- Tows a roughness tester's pick-up 19 mm at up to 1 mm/s.
- Datum: main shaft axis and the frame's front wall, slide fully out; x rearward, y toward the feed screw, z up, in mm.
- Main shaft: Ø2.98, oiled, between walls at x 0 and 92.5.
- Feed nut: driven through a cross rod at x 7, z 11, with M2.5 thread and Ø3.8 head; the nut starts at y 3.3. Load 1 N, 37 N at stall.
- Skid spring: clamped from below at z −1.3, x 64 to 68; holes at x 66, y 5.5 and 9.1. Its tail needs a straight flank at y 2.1. A fork above it, reaching x 61.4, needs a stop at z −0.1.
- Pad spring: on top at z 2.5; holes at x 62, same y.
- Lead clamp screw: x 36.5, y −0.5. Switch pin: Ø1, x 65.5, y −1.
- Room beside the pick-up holder, to x 57.5: y −2.7 to 2.9, z −5.6 to 15.7.
- 3,000 a year.

Bronze runs well on an oiled steel shaft, and a post, a long body and a side arm in one piece suit investment casting. The seats are milled and the bores reamed.

The body is 72.5 mm long, which leaves 0.5 mm of overrun at each end of the stroke. A window 48.5 mm long leaves a bore at each end, 9.5 and 14.5 mm long, with their middles 60.5 mm apart. The nut pulls about 12 mm off the shaft, so at a friction of 0.15 the bores take 2 × 0.15 × 12 / 60.5 = 6% of the pull, and the slide doesn't jam.

The body is 4.4 mm thick to pass between case and holder. The post is 6 mm wide; at stall its root sees 37 × 6.5 / 26.4 = 9 MPa. A counterbore sinks the rod's head flush.

The arm carries one spring on each face. Its underside is cut back ahead of the clamped seat, so the skid spring can bend and its fork has a stop. The flank for the tail is milled, because it aims the pick-up along the shaft.

CAD program (build123d, mm):

```python
"""Slide block. The brief's datum lies at x 11.5, y -7.3, z 7.5 here; the axes point the same way."""

from build123d import *

CUT = Mode.SUBTRACT
SIDES = (-1, 1)


def grown(span, by):
    return span[0] - by, span[1] + by


def mid(span):
    return (span[0] + span[1]) / 2


FRAME_W = 19.8
TRACE, PARK = 17.5, 1.5  # the length measured, and the travel behind it in which the skid is lifted off the work
STROKE, OVERRUN = TRACE + PARK, 0.5  # the switches end the stroke; the frame stops the slide so much further on
GLUE = 0.05
FRONT_WALL = 11.5
REAR_WALL = 104
STOCK = 0.4
SCREW_Z = 18.5
FEED_D = 4
NUT_X = (13.5, 23.5)
LINK_D = 2.5
LINK_HEAD = (3.8, 1.1)
LINK_TIP = (1.95, 6)
LINK_Y = -FEED_D / 2 - 0.3 - LINK_TIP[1]
LINK_SINK = LINK_HEAD[0] + 0.2
SHAFT_D = 3
SHAFT_Y = 7.3
SHAFT_Z = 7.5
BLOCK_X, BLOCK_Y, BLOCK_Z = grown((FRONT_WALL, REAR_WALL - STROKE), -OVERRUN), (0.5 - FRAME_W / 2, -5), (3, 12)
BLOCK_WINDOW, BLOCK_POST = ((21.5, 70), 5), 6
LEAF_T = 0.2
PAD_T = 0.5
LEAF_X = (69, 75.5)
LEAF_Z = SHAFT_Z - SHAFT_D / 2
SIDE_ARM_X, SIDE_ARM_Y, SIDE_ARM_Z = (71.5, 79.5), 3.6, (LEAF_Z + LEAF_T, LEAF_Z + SHAFT_D + 2 * PAD_T)
DATUM_Y = BLOCK_Y[1] - 0.2
PAIR_Y = 1.8  # screws that stand side by side
SUPPORT_SCREW_X = 77.5
PAD_SCREW_X = 73.5
SMALL_TAP = 1.6
CLAMP_X = (48, 56)
CLAMP_SCREW_Y = -7.8
SWITCH_PIN, SWITCH_PIN_AT = (1, 10), (77, -8.3, 9.5)
SPRING_PLATE_T = 1
ROLL_STOP_Z, RELIEF_X, RELIEF_R = LEAF_Z + 2 * LEAF_T + SPRING_PLATE_T, 73.1, 3  # the fork has 0.2 of play each way, and so stops a twist at 2.8 degrees


def slab(x, y, z, mode=Mode.ADD):
    """A box between two places on each axis."""
    with Locations((mid(x), mid(y), mid(z))):
        Box(*(abs(b - a) for a, b in (x, y, z)), mode=mode)


def rod(axis, at, d, span, mode=Mode.ADD):
    """A cylinder along an axis; at is its place on the other two, in the order x, y, z."""
    place = list(at)
    place.insert("xyz".index(axis), mid(span))
    with Locations(tuple(place)):
        Cylinder(d / 2, abs(span[1] - span[0]), rotation={"x": (0, 90, 0), "y": (90, 0, 0), "z": (0, 0, 0)}[axis], mode=mode)


def block_casting():
    """The slide block as cast; its window leaves a short bore at each end."""
    (x0, x1), high = BLOCK_WINDOW
    with BuildPart() as casting:
        with BuildSketch(Plane.XZ.offset(-BLOCK_Y[1])) as side:
            with Locations((mid(BLOCK_X), mid(BLOCK_Z))):
                Rectangle(BLOCK_X[1] - BLOCK_X[0], BLOCK_Z[1] - BLOCK_Z[0])
            with Locations((mid(NUT_X), mid((SHAFT_Z, SCREW_Z)))):  # post for the link rod
                SlotCenterToCenter(SCREW_Z - SHAFT_Z, BLOCK_POST, rotation=90)
            fillet(side.vertices().group_by(Axis.Y)[1].sort_by(Axis.X)[1:3], 1.5)
            with Locations((mid((x0, x1)), SHAFT_Z)):
                RectangleRounded(x1 - x0, high, 0.8, mode=CUT)
        extrude(amount=BLOCK_Y[1] - BLOCK_Y[0])
        slab(SIDE_ARM_X, (BLOCK_Y[1], SIDE_ARM_Y), grown(SIDE_ARM_Z, STOCK))
    return casting.part


def pair(x):
    return [(x, side * PAIR_Y) for side in SIDES]


with BuildPart() as block:
    add(block_casting())
    for z in ((0, SIDE_ARM_Z[0]), (SIDE_ARM_Z[1], BLOCK_Z[1])):  # seats of both leaf springs
        slab(SIDE_ARM_X, (BLOCK_Y[1], SIDE_ARM_Y), z, CUT)
    with BuildSketch(Plane.XZ.offset(-SIDE_ARM_Y)):  # room for the skid spring's waist, and the fork's upper stop
        with Locations((RELIEF_X - RELIEF_R, ROLL_STOP_Z - RELIEF_R)):
            SlotCenterToCenter(2 * RELIEF_R, 2 * RELIEF_R)
    extrude(amount=SIDE_ARM_Y - BLOCK_Y[1], mode=CUT)
    with BuildSketch(Plane.XZ.offset(-BLOCK_Y[1])):  # flank for the skid spring's tail
        with Locations((BLOCK_X[1], SIDE_ARM_Z[0] - RELIEF_R)):
            SlotCenterToCenter(2 * (BLOCK_X[1] - LEAF_X[1]), 2 * RELIEF_R)
    extrude(amount=BLOCK_Y[1] - DATUM_Y, mode=CUT)
    rod("x", (-SHAFT_Y, SHAFT_Z), SHAFT_D, BLOCK_X, CUT)
    rod("y", (mid(NUT_X), SCREW_Z), LINK_D, BLOCK_Y, CUT)
    rod("y", (mid(NUT_X), SCREW_Z), LINK_SINK, (BLOCK_Y[0], LINK_Y), CUT)
    rod("z", SWITCH_PIN_AT[:2], SWITCH_PIN[0] + GLUE, (SWITCH_PIN_AT[2], BLOCK_Z[1]), CUT)
    rod("z", (CLAMP_X[0], CLAMP_SCREW_Y), SMALL_TAP, (SHAFT_Z, BLOCK_Z[1]), CUT)
    for at in pair(SUPPORT_SCREW_X) + pair(PAD_SCREW_X):
        rod("z", at, SMALL_TAP, SIDE_ARM_Z, CUT)

result = block.part
```
